Modellers push this two-sided arm onto a servo's output shaft and hook their link rods into it. The shaft ends in a 20-tooth vee spline, 4.9 mm across and 4.35 mm at the roots, with full-depth teeth for 3.5 mm below its end face, and an M2.5 x 5 screw with a 5 mm head goes into that face; the servo's case begins 4.1 mm below it. Each side needs 1.5 mm link holes at 7, 10, 13, 16 and 19 mm from the axis, the servo stalls at 0.51 N m, and one arm goes loose into each of 50,000 boxes a year.

At stall a link pulls with 73 N in the innermost hole and 27 N in the outermost. Moulded nylon carries that, gives a little in a crash and takes the spline's shape directly from the tool.

The arms are 1.8 mm thick. They taper from a 7.6 mm root to 4.6 mm round the last hole, as the bending moment does. Where the arm leaves the hub the outermost link causes about 28 MPa, and the innermost link presses on its hole with 27 MPa.

The socket is 3.3 mm deep, so it stays on the full-depth teeth and leaves 0.8 mm above the case. It is 0.02 mm tight on each flank, a push fit without play, and a 0.6 mm chamfer helps the user find the teeth. Spread over the twenty teeth, stall torque presses with about 15 MPa.

The screw head sits in a 0.6 mm recess with 1 mm of nylon under it, so 4 mm of thread reaches the shaft.

The model, in CadQuery:

```python
"""Double horn. Origin: on the axis, in the outer face. It lies upside down, with the socket open to +z; the shaft's end face comes to z = 1.6."""

import math
import cadquery as cq

EDGE = 0.1
SPLINE_D = 4.9
SPLINE_TEETH = 20
SPLINE_ROOT_D = 4.35
FLUTE_DEPTH = 0.3
FLUTE_LAND = 0.1
FLUTE_ANGLE = 90
HORN_HUB_D, HORN_H, HORN_ARM_T, HORN_TIP_D = 7.6, 4.9, 1.8, 4.6
HORN_SOCKET, HORN_BORE, HORN_RECESS_D, HORN_RECESS = 3.3, 2.7, 5.2, 0.6
HORN_PRESS, HORN_LEAD_IN = 0.02, 0.6  # a push fit, so much tight on each flank
LINK_HOLE, LINK_FIRST, LINK_PITCH, LINK_COUNT = 1.5, 7, 3, 5


def level(z):
    return cq.Workplane("XY", origin=(0, 0, z))


def flute_section(tight=0.0):
    """The vee between two teeth of the spline, on +x."""
    half = math.radians(FLUTE_ANGLE / 2)
    root = SPLINE_ROOT_D / 2 - tight
    land = FLUTE_LAND / 2 + tight * (1 - math.sin(half)) / math.cos(half)
    mouth = land + FLUTE_DEPTH * math.tan(half)
    return [(root, -land), (root + FLUTE_DEPTH, -mouth), (root + FLUTE_DEPTH, mouth), (root, land), (root, -land)]


def spline_outline(tight=0.0):
    return (
        cq.Sketch()
        .circle(SPLINE_D / 2 - tight)
        .parray(0, 0, 360, SPLINE_TEETH)
        .polygon(flute_section(tight), mode="s")
        .reset()
    )


def lead_in(d, z, way, size=0.2):
    """The chamfer at the mouth of a hole that runs up (way 1) or down (-1) from z."""
    return cq.Solid.makeCone(d / 2 + size, d / 2, size, cq.Vector(0, 0, z), cq.Vector(0, 0, way))


def tapered_arm():
    reach = LINK_FIRST + (LINK_COUNT - 1) * LINK_PITCH
    hub_r, tip_r = HORN_HUB_D / 2, HORN_TIP_D / 2
    lean = math.asin((hub_r - tip_r) / reach)
    root_x, root_y = hub_r * math.sin(lean), hub_r * math.cos(lean)
    tip_x, tip_y = reach + tip_r * math.sin(lean), tip_r * math.cos(lean)
    return (
        cq.Workplane("XY")
        .moveTo(root_x, root_y)
        .lineTo(tip_x, tip_y)
        .threePointArc((reach + tip_r, 0), (tip_x, -tip_y))
        .lineTo(root_x, -root_y)
        .threePointArc((0, -hub_r), (-root_x, -root_y))
        .lineTo(-tip_x, -tip_y)
        .threePointArc((-reach - tip_r, 0), (-tip_x, tip_y))
        .lineTo(-root_x, root_y)
        .threePointArc((0, hub_r), (root_x, root_y))
        .close()
    )


LINK_HOLES = [LINK_FIRST + k * LINK_PITCH for k in range(LINK_COUNT)]
holes = LINK_HOLES + [-x for x in LINK_HOLES]

arm = tapered_arm().extrude(HORN_ARM_T)
links = level(0).pushPoints([(x, 0) for x in holes]).circle(LINK_HOLE / 2).extrude(HORN_ARM_T)
hub = level(HORN_ARM_T).circle(HORN_HUB_D / 2 - 0.1).extrude(HORN_H - HORN_ARM_T, taper=1)
socket = level(HORN_H).placeSketch(spline_outline(HORN_PRESS)).extrude(-HORN_SOCKET)

lever = (
    arm.cut(links)
    .union(hub)
    .cut(socket)
    .cut(cq.Workplane(obj=lead_in(SPLINE_ROOT_D - EDGE, HORN_H, -1, HORN_LEAD_IN)))
    .cut(level(0).circle(HORN_RECESS_D / 2).extrude(HORN_RECESS))
    .cut(level(0).circle(HORN_BORE / 2).extrude(HORN_H))
)

result = lever
```
